Close the underside of a welding robot's cast base, so that dust and vermin stay away from the cables inside. The base stands flat on a workshop floor. Its underside has a round recess, 288 mm across and 6.5 mm deep, with a ledge about 12 mm wide round the opening. Four M4 threads stand in the ledge on a 277 mm circle, at 45° to the base's sides. Nothing, screw heads included, may touch the floor. The cover carries only its own weight, but condensation that runs down inside must find a way out. We need 300 a year.

The cover has to span an opening and carry nothing, so a flat disc of S235 is enough. It is laser-cut and powder coated against the damp floor, with no bend and no tool.

Depth settles the thickness. An M4 cap head is 4 mm high, and with 1.5 mm of sheet it takes 5.5 of the 6.5 mm, which leaves 1 mm above the floor.

At 286 mm the disc drops into the 288 mm recess with 1 mm all round and still covers most of the ledge. The four holes are 4.5 mm on the 277 mm circle. That leaves 2.25 mm of metal outside each, which is enough for a part that only hangs there. A 6 mm hole in the middle drains the condensation.

The model, in build123d:

```python
"""Floor cover."""

import math
from typing import NamedTuple
from build123d import *

PITCH = {3: 0.5, 4: 0.7, 5: 0.8, 6: 1, 8: 1.25, 10: 1.5, 12: 1.75, 14: 2}
CLEAR = {3: 3.4, 4: 4.5, 5: 5.5, 6: 6.6, 8: 9, 10: 11, 12: 13.5, 14: 15.5, 16: 18}
FACING = {"+Z": ((1, 0, 0), (0, 0, 1)), "-Z": ((1, 0, 0), (0, 0, -1)), "-Y": ((1, 0, 0), (0, -1, 0)),
          "+Y": ((1, 0, 0), (0, 1, 0)), "+X": ((0, 1, 0), (1, 0, 0)), "-X": ((0, -1, 0), (-1, 0, 0))}


def facing(way, x=0, y=0, z=0):
    return Plane((x, y, z), *FACING[way])


def polar(radius, angle, centre=(0, 0)):
    return centre[0] + radius * math.cos(math.radians(angle)), centre[1] + radius * math.sin(math.radians(angle))


def circle_of(diameter, count, start=0):
    return [polar(diameter / 2, start + 360 * k / count) for k in range(count)]


def arcs_of(corners, inset=0):
    """Start, middle and end of each corner's arc. Corners are (x, y, radius) of their centres, anticlockwise; a hollow one has a negative radius."""
    normals = [math.degrees(math.atan2(b[1] - a[1], b[0] - a[0]) - math.acos((a[2] - b[2]) / math.dist(a[:2], b[:2])))
               for a, b in zip(corners, [*corners[1:], corners[0]])]
    arcs = []
    for k, (x, y, radius) in enumerate(corners):
        start = normals[k - 1]
        sweep = (normals[k] - start) % 360 - (360 if radius < 0 else 0)
        arcs.append([polar(radius - inset, start + share * sweep, (x, y)) for share in (0, 0.5, 1)])
    return arcs


def outline(corners, inset=0, plane=Plane.XY):
    """A sketch of arcs joined by their tangents."""
    with BuildSketch(plane) as sketch:
        if len(corners) == 1:
            with Locations(corners[0][:2]):
                Circle(corners[0][2] - inset)
        else:
            arcs = arcs_of(corners, inset)
            with BuildLine():
                for k, arc in enumerate(arcs):
                    Line(arcs[k - 1][2], arc[0])
                    ThreePointArc(*arc)
            make_face()
    return sketch.sketch


def revolved(profile, plane=Plane.XY):
    """Points (radius, height) or (radius, height, fillet) turned about a plane's normal."""
    with BuildPart() as solid:
        with BuildSketch(Plane.XZ) as half:
            with BuildLine():
                Polyline([p[:2] for p in profile], close=True)
            make_face()
            for point in profile:
                if len(point) == 3:
                    fillet(half.vertices().sort_by_distance((*point[:2], 0))[0], point[2])
        revolve(axis=Axis.Z)
    return plane.location * solid.part


class Holes(NamedTuple):
    """Drilled holes below the plane; tapped if thread gives a depth. seat: diameter and height of a spot face or counterbore above the plane."""
    name: str
    plane: Plane
    points: list
    d: float
    depth: float
    thread: float = 0
    seat: tuple = ()
    fine: float = 0
    point: float = 140
    reamed: bool = False

    @property
    def pitch(self):
        return self.fine or PITCH[self.d]

    @property
    def drill(self):
        return round(self.d - self.pitch + 0.01, 1) if self.thread else self.d

    def places(self, lift=0):
        return [self.plane.location * Pos(*p, lift) for p in self.points]

    def cut(self):
        r = self.drill / 2
        profile = [(0, -self.depth - r / math.tan(math.radians(self.point / 2))), (r, -self.depth)]
        profile += [(r, -self.thread), (self.d / 2, -self.thread), (self.d / 2, 0)] if self.thread else [(r, 0)]
        profile += [(self.seat[0] / 2, 0), (self.seat[0] / 2, self.seat[1]), (0, self.seat[1])] if self.seat else [(0, 0)]
        hole = revolved(profile)
        with Locations(self.places()):
            add(hole, mode=Mode.SUBTRACT)


def machine(cuts):
    """Takes the listed faces, bores and holes out of the part that is being built."""
    for feature in cuts:
        feature.cut()


CENTRE = [(0, 0)]
FLOOR_COVER_D, FLOOR_COVER_Z = 286, 6.5
FLOOR_TAPS = Holes("floor cover", facing("-Z", z=FLOOR_COVER_Z), circle_of(FLOOR_COVER_D - 9, 4, 45), 4, 12, 9)
FLOOR_COVER_T, WEEP_HOLE = 1.5, 6


def blank(corners, *hole_sets, windows=()):
    """A flat outline with windows and sets of (diameter, points)."""
    with BuildSketch() as flat:
        add(outline(corners))
        for window in windows:
            add(outline(window), mode=Mode.SUBTRACT)
        for d, points in hole_sets:
            with Locations(points):
                Circle(d / 2, mode=Mode.SUBTRACT)
    return flat.sketch


flat = blank([(0, 0, FLOOR_COVER_D / 2)], (CLEAR[4], FLOOR_TAPS.points), (WEEP_HOLE, CENTRE))
thickness = FLOOR_COVER_T
cuts = ()

with BuildPart() as piece:
    extrude(flat, thickness, dir=(0, 0, 1))
    machine(cuts)

result = piece.part
```
